This link joins a robot's shoulder to its elbow; 300 a year. The origin is the shoulder axis, midway between cheeks 154 mm apart; the elbow axis is parallel, 270 mm above. At the left shoulder it takes a reducer (107 mm flange at y = 50, ten M4 on 97 mm, 50 mm spigot) and a coaxial 60 mm motor (face at y = 22, 50 mm pilot, four M4 on 70 mm); at the right, a 106 × 8 mm bearing. Each side has a 110 × 7 mm seal. At the elbow a 126 mm wide housing turns between a reducer (70 mm pilot, twelve M3 on 81 mm) and a stub (50 mm pilot, six M3 on 61 mm), both seated 75 mm from the middle. Folded back, the forearm turns over the link's rear edge. A second such motor, 114 mm long, lies across inside. Its plate is screwed down on the left, 75 mm from the middle (four M4, 71 × 20 mm), and a belt drives the elbow's reducer, 147 mm from the motor's axis. Each reducer has a dowel on its screw circle, 4 mm at the shoulder and 3 mm at the elbow. The cables come out on the right, where their plug takes two M3, and a tie and an earth lug one M4 each. Peak torques are 204 N·m below and 91 N·m above. It is hosed down; lids will be made to suit.

Strength is easily had. At the waist the front and rear walls are 7 mm thick and about 98 mm apart, so 204 N·m puts 2.1 kN into each. Over 110 mm of wall that is under 3 MPa. The walls are set by pouring and stiffness.

A hollow body with rooms for two motors suits sand casting in A356, on its side round two cores: one makes the rooms, the other the gap of the fork. Milling it from solid would turn most of a 28 kg block into chips.

The drum is 151 mm wide and clears each cheek by 1.5 mm. The fork is 130 mm wide and leaves 2 mm on each side of the elbow. Its tines are 10 mm thick under the seats. The fork's floor falls away at the back, where the forearm turns over it.

At each axis the reducer and the opposite bearing must share one line, or they fight. So the drum's 50 mm bore and its 105.98 mm bearing seat are finished in one set-up, and so are the two elbow pilots. Both sides are open pockets, which gives access to the belt and the cables.

The part in CadQuery (millimetres):

```python
"""Upper arm."""

import math
import cadquery as cq

ARM_LENGTH = 270
STOCK = 2
LEAD_IN = 0.5
DRUM_HALF, DRUM_BAND, DRUM_STEP, ARM_OUT, FORK_IN = 75.5, 55, 83.5, 87, 65
ARM_OUTLINE = [(0, -70), (35, -61), (61, -35), (70, 0), (62, 33), (45, 58), (34, 82), (28, 100), (25, 120), (25, 142), (29, 168), (39, 192), (52, 220), (62, 250), (64, 276),
               (60, 300), (46, 318), (22, 327), (-4, 326), (-28, 319), (-49, 303), (-62, 273), (-71, 236), (-76, 195), (-79, 150), (-80, 112), (-79, 75), (-75, 35), (-70, -3), (-60, -36), (-35, -61)]
ARM_RIM = [(0, -56), (28, -48), (48, -28), (56, 0), (49, 27), (30, 48), (10, 70), (7, 92), (22, 116), (24, 142), (28, 168), (38, 192), (51, 220), (61, 250), (63, 276),
           (59, 299), (45, 317), (22, 326), (-4, 325), (-27, 318), (-48, 302), (-61, 273), (-70, 236), (-75, 195), (-78, 150), (-79, 112), (-74, 75), (-67, 35), (-58, -2), (-48, -29), (-28, -48)]
FORK_FLOOR = [(-100, 143), (-56, 163.5), (2, 163.5), (25, 139), (45, 118), (85, 118), (85, 345), (-100, 345)]  # it falls away at the back, where the forearm turns over it
FORK_ROUND = 14
ARM_SCREWS = [(55, 287), (24, 175), (11, 110), (-73, 113), (-68, 202), (-46, 294)]
INDEX_W, INDEX_DEPTH = 4, 2  # on each axis a key drops into two milled slots when it stands at zero
REDUCER_2_OD, REDUCER_2_PCD, REDUCER_2_N, REDUCER_2_M, REDUCER_2_LOW_D, REDUCER_2_LOW = 107, 97, 10, 4, 86, 20
REDUCER_3_OD, REDUCER_3_PCD, REDUCER_3_N, REDUCER_3_M, REDUCER_3_TOP_D = 90, 81, 12, 3, 70
SPIGOT_2_D = 50
DOWEL_H = 4
MOTOR_PILOT, MOTOR_PCD = 50, 70
BELT_3_PITCH, BELT_3_TEETH, BELT_3_PULLEY = 3, 128, 30
SEAL_2_OD, SEAL_2_W = 110, 7
BEARING_2_OD, BEARING_2_W = 106, 8
BEARING_3_D = 50
SINK = 0.5
PASS = 0.04
SNUG = 0.02
GLAND_H = 0.8
GLAND_W = 1.8
PITCHES = {3: 0.5, 4: 0.7}
HARNESS_PLUG_LENGTH = 32
PLUG_FOOT_WIDTH = 26
PLUG_SCREWS = [(-7, -21), (7, -21)]
REDUCER_2_Y = 50
MOTOR_2_Y = 22
POCKET_Y = 75
MOTOR_3_X = -32
STUB_3_OD = 72
STUB_3_PCD = 61
MOTOR_3_WINDOW, ARM_ROOF = (31.5, 32), [(-1, 158.5), (-56, 158.5), (-73, 150.5)]
ARM_TIE_X, ARM_TIE_Z, ARM_TIE_R, ARM_EARTH_AT, ARM_EARTH_Y = -52, 213, 9.5, (3, 141), 78.5
ARM_PLUG_AT = (-18, 184)
TIE_HEAD = 4.6
TIE_EYE = 4.4


def inset(points, by):
    """An outline (x, z, anticlockwise) moved inward."""
    p = [complex(*q) for q in points]
    ways = [(b - a) / abs(b - a) + (c - b) / abs(c - b) for a, b, c in zip([p[-1], *p], p, [*p[1:], p[0]])]
    return [((q := b + 1j * by * w / abs(w)).real, q.imag) for b, w in zip(p, ways)]


def loop(points, y, like):
    """A smooth closed outline through points (x, z) at y, paced like another so that the two loft point to point."""
    run = [0.0]
    for a, b in zip(like, [*like[1:], like[0]]):
        run.append(run[-1] + math.dist(a, b))
    curve = cq.Edge.makeSpline([cq.Vector(x, y, z) for x, z in points], periodic=True, parameters=run)._geomAdaptor()
    ends = [(cq.Vector(curve.Value(u)), cq.Vector(curve.DN(u, 1))) for u in run]
    return cq.Wire.assembleEdges([cq.Edge.makeBezier([a, a + da * ((v - u) / 3), b - db * ((v - u) / 3), b])
                                  for (a, da), (b, db), u, v in zip(ends, ends[1:], run, run[1:])])


def on_axis(y, side=1, x=0, z=0):
    """A plane across a link at y, looking outward on that side; see across() for places on it."""
    return cq.Plane(origin=(x, side * y, z), xDir=(1, 0, 0), normal=(0, side, 0))


def across(points, side=1):
    return [(x, -side * z) for x, z in points]


def prism(points, y0, y1, corner=0, edge=0):
    """An outline (x, z) drawn from y0 to y1, with round corners and round edges."""
    outline = cq.Sketch().polygon([*points, points[0]])
    if corner:
        outline = outline.vertices().fillet(corner).reset()
    part = cq.Workplane("XZ", origin=(0, y1, 0)).placeSketch(outline).extrude(y1 - y0)
    if edge:
        part = part.faces("|Y").edges().fillet(edge)
    return part


def turned(profile, plane):
    """A profile (diameter, z) turned about the plane's z."""
    return (
        cq.Workplane(cq.Plane(origin=plane.origin, xDir=plane.xDir, normal=plane.yDir * -1))
        .polyline([(d / 2, z) for d, z in profile])
        .close()
        .revolve(360, (0, 0, 0), (0, 1, 0))
    )


def arm_skin():
    rings = [(ARM_RIM, ARM_OUT + STOCK), (ARM_OUTLINE, DRUM_BAND), (inset(ARM_OUTLINE, -1), 0)]
    rings += [(points, -y) for points, y in rings[1::-1]]
    return cq.Workplane(obj=cq.Solid.makeLoft([loop(points, y, ARM_OUTLINE) for points, y in rings], True))


def drum_relief():
    """What the turret's left cheek sweeps: the arm is narrow there."""
    corners = [(DRUM_HALF, -100), (110, -100), (110, 98), (DRUM_HALF + STOCK, DRUM_STEP), (DRUM_HALF, DRUM_STEP)]
    return cq.Workplane("YZ", origin=(-120, 0, 0)).polyline(corners).close().extrude(240)


def arm_fork():
    return prism(FORK_FLOOR, -FORK_IN, FORK_IN, corner=FORK_ROUND + 4, edge=FORK_ROUND)


def ring_of(pcd, n, start=0):
    return [(pcd / 2 * math.cos(a), pcd / 2 * math.sin(a)) for a in (math.radians(start + 360 * k / n) for k in range(n))]


def bore(plane, steps):
    """Steps from the mouth inward: diameter, depth, and True for a lead-in."""
    profile, z = [(0, 3)], 3
    for k, (d, depth, *lead) in enumerate(steps):
        if lead:
            profile += [(d + 2 * LEAD_IN, z), (d + 2 * LEAD_IN, 0)][:1 + (k == 0)] + [(d, min(z, 0) - LEAD_IN)]
        else:
            profile.append((d, z))
        profile.append((d, z := -depth))
    return turned([*profile, (0, z)], plane)


def at_spots(profile, plane, spots):
    """A turned tool at each of these places on a plane."""
    tool = turned(profile, cq.Plane.XY()).val()
    return cq.Workplane(plane).pushPoints(spots).eachpoint(lambda place: tool.moved(place), True)


def holes(plane, spots, d, depth):
    """Drilled."""
    return at_spots([(0, 1), (d, 1), (d, -depth), (0, -depth)], plane, spots)


def tapped(plane, spots, m, depth):
    core, end = m - PITCHES[m], -depth - 2 * PITCHES[m]
    return at_spots([(0, 1), (m, 1), (m, -depth), (core, -depth), (core, end), (0, end - 0.18 * core)], plane, spots)


def spot_faces(plane, spots, d):
    """Spot faces, which end in the plane."""
    return at_spots([(0, 0), (d, 0), (d, 5), (0, 5)], plane, spots)


def slot(plane, a, b, depth=INDEX_DEPTH, w=INDEX_W):
    """For the index key, between two centres."""
    return (
        cq.Workplane(plane)
        .workplane(offset=-depth)
        .center((a[0] + b[0]) / 2, (a[1] + b[1]) / 2)
        .slot2D(math.dist(a, b) + w, w, math.degrees(math.atan2(b[1] - a[1], b[0] - a[0])))
        .extrude(depth + 2)
    )


def gland(d, start=0):
    """The step in a pilot bore's mouth that takes an O-ring."""
    return d + 2 * GLAND_H, start + GLAND_W, True


def box_outline(x0, x1, z0, z1):
    return [(x0, z0), (x1, z0), (x1, z1), (x0, z1)]


SIDES = (1, -1)
BELT_3_SPAN = BELT_3_PITCH * (BELT_3_TEETH - BELT_3_PULLEY) / 2  # the distance between the belt's two axes
MOTOR_3_Z = ARM_LENGTH - math.sqrt(BELT_3_SPAN ** 2 - MOTOR_3_X ** 2)
MOTOR_3_SLOTS = [(x, z) for x in (-35.5, 35.5) for z in (1, 21)]
ARM_DRUM_BORES = {
    1: [(SEAL_2_OD, SEAL_2_W + SINK, True), (REDUCER_2_OD + 1, DRUM_HALF - REDUCER_2_Y),
        (REDUCER_2_LOW_D + 1, DRUM_HALF - REDUCER_2_Y + REDUCER_2_LOW + 1), (SPIGOT_2_D, DRUM_HALF - MOTOR_2_Y + 3, True)],
    -1: [(SEAL_2_OD, SEAL_2_W + SINK, True), (BEARING_2_OD - SNUG, SEAL_2_W + SINK + BEARING_2_W, True), (101, 23)]}
ARM_ELBOW_BORES = {side: [(d + 2, ARM_OUT - POCKET_Y), gland(pilot, ARM_OUT - POCKET_Y), (pilot + room, ARM_OUT - FORK_IN + STOCK + 1)]
                   for side, d, pilot, room in ((1, REDUCER_3_OD, REDUCER_3_TOP_D, SNUG), (-1, STUB_3_OD, BEARING_3_D, PASS))}
ARM_ELBOW_TAPS = {1: ring_of(REDUCER_3_PCD, REDUCER_3_N, 180 / REDUCER_3_N), -1: ring_of(STUB_3_PCD, 6)}
ARM_PLATE_SEAT = box_outline(MOTOR_3_X - 41, MOTOR_3_X + 41, MOTOR_3_Z - 9, MOTOR_3_Z + 33)
ARM_WINDOW = box_outline(MOTOR_3_X - MOTOR_3_WINDOW[0], MOTOR_3_X + MOTOR_3_WINDOW[0], MOTOR_3_Z - MOTOR_3_WINDOW[1], MOTOR_3_Z + MOTOR_3_WINDOW[1])
ARM_WINDOW_Y, ARM_MILLED_CORNER = FORK_IN - 2, 4.5  # motor 3's window is milled down to here
ARM_TIE_PLANE = on_axis(POCKET_Y, -1, ARM_TIE_X + ARM_TIE_R, ARM_TIE_Z)
ARM_PLUG_PLANE = on_axis(POCKET_Y, -1, *ARM_PLUG_AT)
ARM_EARTH_PLANE = on_axis(ARM_EARTH_Y, -1)
ARM_POCKET = [(-66, 93), (-4, 93), (2, 104), (6, 119), (16, 130), (20, 158), (16, 172), (21, 186), (34, 200), (45, 222), (55, 251), (56, 272), (47, 284), (49, 299), (38, 313), (20, 320), (-3, 319),
              (-24, 312), (-36, 303), (-39, 288), (-52, 278), (-61, 248), (-65, 216), (-61, 202), (-69, 186), (-72, 150), (-72, 124), (-65, 116)]


def arm_pockets():
    left = prism(ARM_POCKET, POCKET_Y + 1.5, ARM_OUT + 14, corner=4)
    earth = cq.Workplane(on_axis(POCKET_Y, -1, *ARM_EARTH_AT)).circle(6).extrude(ARM_EARTH_Y + 1.5 - POCKET_Y)
    return left, left.mirror("XZ").cut(earth)


def arm_room():
    floor = POCKET_Y + 1.5
    room = turned([(0, -54), (118, -54), (126, -48), (126, 34), (112, 36), (106, MOTOR_2_Y - STOCK), (0, MOTOR_2_Y - STOCK)], on_axis(0))
    room = room.union(prism([(-62, -8), (0, 0), (46, 38), (27, 79), (19, 110), (18, 135), *ARM_ROOF, (-73, 80)], -53, 18, corner=5))
    room = room.union(prism([(-69, 36), (-30, 57), (8, 64), (30, 60), (23, 86), (17, 110), (16, 135), *((x + 1, z - 1) for x, z in [(-3, ARM_ROOF[0][1]), *ARM_ROOF[1:]]), (-72, 80)], -56, 55, corner=4))
    room = room.union(prism([(-58, 12), (-44, 34), (-24, 50), (4, 55), (28, 47), (37, 50), (25, 76), (-68, 70), (-66, 30)], 10, 33))
    room = room.union(prism([(-67, 46), (-34, 60), (4, 68), (6, 100), (12, 118), (11, 138), *((x + 2, z - 2) for x, z in [(-5, ARM_ROOF[0][1]), *ARM_ROOF[1:]]), (-71, 100)], -68, FORK_IN, corner=3))
    room = room.cut(cq.Workplane(on_axis(60, 1, MOTOR_3_X, MOTOR_3_Z)).pushPoints(across(MOTOR_3_SLOTS)).circle(5.5).extrude(20))
    (x0, z0), _, (x1, z1), _ = ARM_WINDOW
    room = room.union(prism([(x0, z0), (x1, z0), (x1, z1), (ARM_ROOF[1][0], z1), (x0, z1 - 3.5)], 14, ARM_WINDOW_Y + 0.5, corner=3))  # motor 3 lies here
    room = room.union(prism(box_outline(x0 + STOCK, x1 - STOCK, z0 + STOCK, z1 - STOCK), ARM_WINDOW_Y - 1, floor + 3, corner=5))
    room = room.union(prism(box_outline(-58, -8, 96, 152), -floor - 3, -60, corner=8))  # the harness comes out here
    for pocket in arm_pockets():
        room = room.union(pocket)
    return room


relief = drum_relief()
arm = (
    arm_skin()
    .intersect(cq.Workplane("XY").box(400, 2 * ARM_OUT, 1000))
    .cut(arm_room())
    .cut(relief)
    .cut(relief.mirror("XZ"))
    .cut(arm_fork())
)

# bores and milled seats
for side in SIDES:
    arm = arm.cut(bore(on_axis(DRUM_HALF, side), ARM_DRUM_BORES[side]))
    arm = arm.cut(bore(on_axis(ARM_OUT, side, 0, ARM_LENGTH), ARM_ELBOW_BORES[side]))
plug_seat = (
    cq.Workplane(ARM_PLUG_PLANE)
    .center(0, -PLUG_FOOT_WIDTH / 2)
    .rect(HARNESS_PLUG_LENGTH + 3, PLUG_FOOT_WIDTH + 3)
    .extrude(3)
    .edges("|Y")
    .fillet(ARM_MILLED_CORNER)
)
arm = (
    arm.cut(prism(ARM_PLATE_SEAT, POCKET_Y, ARM_OUT + 1, corner=ARM_MILLED_CORNER))
    .cut(bore(on_axis(STOCK - MOTOR_2_Y, -1), [(86, STOCK), (MOTOR_PILOT, STOCK + 1.5, True)]))
    .cut(spot_faces(ARM_TIE_PLANE, [(6.5, 0)], 18))
    .cut(spot_faces(ARM_EARTH_PLANE, [ARM_EARTH_AT], 15))
    .cut(prism(ARM_WINDOW, ARM_WINDOW_Y, ARM_OUT + 1, corner=ARM_MILLED_CORNER))
    .cut(plug_seat)
)

# dowels, index slots and screws
arm = (
    arm.cut(holes(on_axis(REDUCER_2_Y), [(REDUCER_2_PCD / 2, 0)], REDUCER_2_M, DOWEL_H + 1))
    .cut(holes(on_axis(POCKET_Y, 1, 0, ARM_LENGTH), [(REDUCER_3_PCD / 2, 0)], REDUCER_3_M, DOWEL_H + 1))
    .cut(tapped(ARM_EARTH_PLANE, [ARM_EARTH_AT], 4, 7.2))
    .cut(tapped(ARM_PLUG_PLANE, PLUG_SCREWS, 3, 5.8))
    .cut(slot(on_axis(DRUM_HALF), (0, -62), (0, -74)))
    .cut(slot(cq.Plane(origin=(64, 0, ARM_LENGTH), xDir=(0, 1, 0), normal=(1, 0, 0)), (4 - FORK_IN, 0), (-FORK_IN - 1, 0), 19))
    .cut(holes(on_axis(REDUCER_2_Y - REDUCER_2_LOW - 1), ring_of(MOTOR_PCD, 4, 45), 4, 9))
    .cut(tapped(on_axis(REDUCER_2_Y), ring_of(REDUCER_2_PCD, REDUCER_2_N, 180 / REDUCER_2_N), 4, 9.5))
    .cut(tapped(on_axis(POCKET_Y, 1, MOTOR_3_X, MOTOR_3_Z), across(MOTOR_3_SLOTS), 4, 9))
    .cut(tapped(ARM_TIE_PLANE, [(TIE_HEAD + TIE_EYE, 0)], 4, 5.3))
)
for side in SIDES:
    arm = arm.cut(tapped(on_axis(POCKET_Y, side, 0, ARM_LENGTH), ARM_ELBOW_TAPS[side], 3, 6.8))
    arm = arm.cut(tapped(on_axis(ARM_OUT, side), across(ARM_SCREWS, side), 4, 8.5))

result = arm
```
